This piece joins a ride's turning floor frame to the spindle that carries it. We build six a year.

Datum: the yaw axis and the top of the frame's two rails. The rails are mild steel box tube, 50.8 mm deep, with inner faces 124.6 mm either side of the axis. The deck lies on them, so nothing but screw heads may stand above. Along the rails there is free room for 150 mm ahead of the axis and 170 mm behind.

The spindle comes up from below, and its height will follow your piece. Its seat is 135 mm across, with a pilot of 79.7 mm, 8 mm high, and twelve M8 screws on a 112 mm circle, put in from above. A slip ring with a 76 mm flange drops in through the middle.

A hexagon key must also reach twelve M8 screws on a fixed 187 mm circle below; the frame can be turned by hand. Boarding puts 1.5 kN m on the joint from any side, braking 137 N m.

A flat plate between the rails, flush with their top, takes all of this. It is S235, 12.7 thick, 249.2 × 200, laser-cut and welded along the rails.

A sideways moment of 1.5 kN m loads each rail with 1,500 / 0.249 = 6.0 kN. Over the 57 mm from rail to spindle that bends the plate with 344 N m. Its modulus is 200 × 12.7² / 6 = 5,376 mm³, so the stress is 64 MPa. A moment fore and aft twists the plate instead, with 750 N m on each side: about 73 MPa of shear, against 136.

The middle is bored to 80 mm. The 0.3 mm of play on the pilot takes up the pull of the welds, and the slip ring's flange passes with 4 mm to spare. Twelve 9 mm holes take the spindle's screws.

For the fixed screws below, one 11 mm hole on the 187 mm circle is enough: turning the frame brings it over each in turn.

CAD program (build123d, mm):

```python
"""Hub plate. z = 0 is its underside, 12.7 below the top of the rails; y runs along them."""

import math
from build123d import *

INCH = 25.4
T13 = 12.7
CLEAR = {3: 3.4, 4: 4.5, 5: 5.5, 6: 6.6, 8: 9, 10: 11}  # clearance holes
SQUARE = (2 * INCH, 2 * INCH, 1.6)
FOOT_X = 150
CROSS = 2 * FOOT_X - SQUARE[0]
KEY_HOLE = 11
SLEW_N = 12
SLEW_PCI = 112
SLEW_PCO = 187
HUB_PLATE = (CROSS, 200)
PILOT_D = 80
Z = Vector(0, 0, 1)


def circle_of(n, pcd, start=0):
    return [(pcd / 2 * math.cos(a), pcd / 2 * math.sin(a)) for a in (math.radians(start + 360 * k / n) for k in range(n))]


def plate(outline, t, corner, *holes):
    """A flat piece on z = 0 with rounded corners; each set of holes is (diameter, centres)."""
    with BuildPart() as flat:
        with BuildSketch() as sketch:
            Polygon(*outline, align=None)
            fillet(sketch.vertices(), corner)
            for d, centres in holes:
                with Locations(*centres):
                    Circle(d / 2, mode=Mode.SUBTRACT)
        extrude(amount=t, dir=Z)
    return flat.part


def oblong(w, h, x=0, y=0):
    return [(x - w / 2, y - h / 2), (x + w / 2, y - h / 2), (x + w / 2, y + h / 2), (x - w / 2, y + h / 2)]


OUTER_BOLTS = circle_of(SLEW_N, SLEW_PCO)
INNER_BOLTS = circle_of(SLEW_N, SLEW_PCI)
BEARING_KEY = OUTER_BOLTS[0]

result = plate(oblong(*HUB_PLATE), T13, 4, (PILOT_D, [(0, 0)]), (CLEAR[8], INNER_BOLTS), (KEY_HOLE, [BEARING_KEY]))
```
